Needed 30,000 times a year, this part takes 100 A from a copper strap into the cap of a drop-out fuseholder, outdoors, and holds the cap in place until the fuse melts. From the axis of the M8 bolt that clamps it under the strap, and from the top of the 2 mm hood plate it lies on, a slot 25.6 mm wide leads down through the plate at 26 to 41 mm; the cap's crown, 18 mm across with a 4 mm edge radius, stands at 107 mm with its top 33.7 mm below. A coil spring of 19 mm inside diameter presses down there with 59 N, or 68 N as the cap passes, and can follow 3 mm, until the head of a guide pin inside it meets the plate; the pin's 2.9 mm tail is riveted through the leaf at 107 mm. The cap swings in from the front, must pull out again with at most 112 N, and must come free when the holder sinks 11 mm.

Because a separate spring makes the force, the leaf need not be spring alloy. It is stamped from ordinary copper and silvered. At 25 x 1.6 mm it carries 100 / 40 mm² = 2.5 A/mm², and it is thin enough to flex below the slot.

The seat is a 45 degree cone embossed 3.5 mm deep, and the crown settles 2.3 mm into it. With the 3 mm that the leaf can follow, the cap is free after 5.3 mm, well within the 11 mm drop. Bending the leaf adds about 12 N to the spring's 68 N, so with contact grease (friction 0.15), pulling the cap out takes 80 x tan 53.5° = 108 N, just below the limit of 112 N. The outside of the cone is 18 mm across at its foot, so it also centres the spring.

Ahead of the seat the strip turns up as a ramp, for the cap to lift the leaf as it swings in. The ramp eases from 35 to 15 degrees, so the push needed does not climb with the spring's force.

The part in FreeCAD (millimetres):

```python
"""Contact leaf, from the bolt's axis and the middle of the strip's thickness, 0.8 mm above the top of the hood plate."""

import FreeCAD as App
import Part
from FreeCAD import Vector
import math

BOLT_X, TUBE_X = 53, 160
BOLT_HOLE = 9
STRIP_CORNER = 3
SEAT_X, LEAF_DROP = TUBE_X - BOLT_X, 36
LEAF = [(-13, 0), (31, 0), (86, -LEAF_DROP), (119.5, -LEAF_DROP), (129, -33.5), (148, -20)]  # the ramp eases to 15 degrees before the seat
LEAF_W, LEAF_T, LEAF_BEND = 25, 1.6, 4
SEAT_D, SEAT_DEPTH, SEAT_ROUND = 11, 3.5, 2  # the tool rounds all four corners of the seat; the two outer ones are drawn
GUIDE_TAIL_HOLE = 3


def strip_line(path, offset, radius):
    """The edges and the two ends of a line beside a path with round bends."""
    points = [Vector(x, 0, z) for x, z in path]
    along = [(b - a).normalize() for a, b in zip(points, points[1:])]
    left = [Vector(-d.z, 0, d.x) for d in along]
    first = points[0] + left[0] * offset
    last = points[-1] + left[-1] * offset
    edges = []
    here = first
    for i in range(1, len(points) - 1):
        d1, d2 = along[i - 1], along[i]
        turn = 1 if d1.x * d2.z - d1.z * d2.x > 0 else -1  # 1 for a bend to the left
        setback = radius * math.tan(d1.getAngle(d2) / 2)
        tangent = points[i] - d1 * setback
        center = tangent + left[i - 1] * (turn * radius)
        start = tangent + left[i - 1] * offset
        end = points[i] + d2 * setback + left[i] * offset
        middle = center + (points[i] - center).normalize() * (radius - turn * offset)
        edges.append(Part.LineSegment(here, start).toShape())
        edges.append(Part.Arc(start, middle, end).toShape())
        here = end
    edges.append(Part.LineSegment(here, last).toShape())
    return edges, first, last


def strip_side(path, thickness, bend):
    """The side view of a strip that is bent along a path."""
    radius = bend + thickness / 2
    upper, upper_first, upper_last = strip_line(path, thickness / 2, radius)
    lower, lower_first, lower_last = strip_line(path, -thickness / 2, radius)
    far_end = Part.LineSegment(upper_last, lower_last).toShape()
    near_end = Part.LineSegment(lower_first, upper_first).toShape()
    return Part.Face(Part.Wire(upper + [far_end] + lower[::-1] + [near_end]))


def strip(path, width, thickness, bend):
    """A bent strip with round corners."""
    side = strip_side(path, thickness, bend).translated(Vector(0, -width / 2, 0))
    part = side.extrude(Vector(0, width, 0))
    corners = [e for e in part.Edges if abs(e.Length - thickness) < 0.001]
    return part.makeFillet(STRIP_CORNER, corners)


leaf = strip(LEAF, LEAF_W, LEAF_T, LEAF_BEND)
leaf = leaf.cut(Part.makeCylinder(BOLT_HOLE / 2, 3 * LEAF_T, Vector(0, 0, -1.5 * LEAF_T)))

seat = Vector(SEAT_X, 0, LEAF_T / 2 - LEAF_DROP)
cone = Part.makeCone(SEAT_D / 2 + SEAT_DEPTH, SEAT_D / 2, SEAT_DEPTH, seat)
leaf = leaf.fuse(cone).removeSplitter()
leaf = leaf.cut(cone.translated(Vector(0, 0, -LEAF_T)))
leaf = leaf.cut(Part.makeCylinder(GUIDE_TAIL_HOLE / 2, 2 * SEAT_DEPTH, seat))
leaf = leaf.removeSplitter()

rings = [
    e for e in leaf.Edges
    if isinstance(e.Curve, Part.Circle) and e.isClosed() and e.Curve.Radius > SEAT_D / 2 - 0.01
]
rings.sort(key=lambda e: e.CenterOfMass.z)
leaf = leaf.makeFillet(SEAT_ROUND, [rings[0], rings[-1]])

result = leaf
Part.show(result)
```
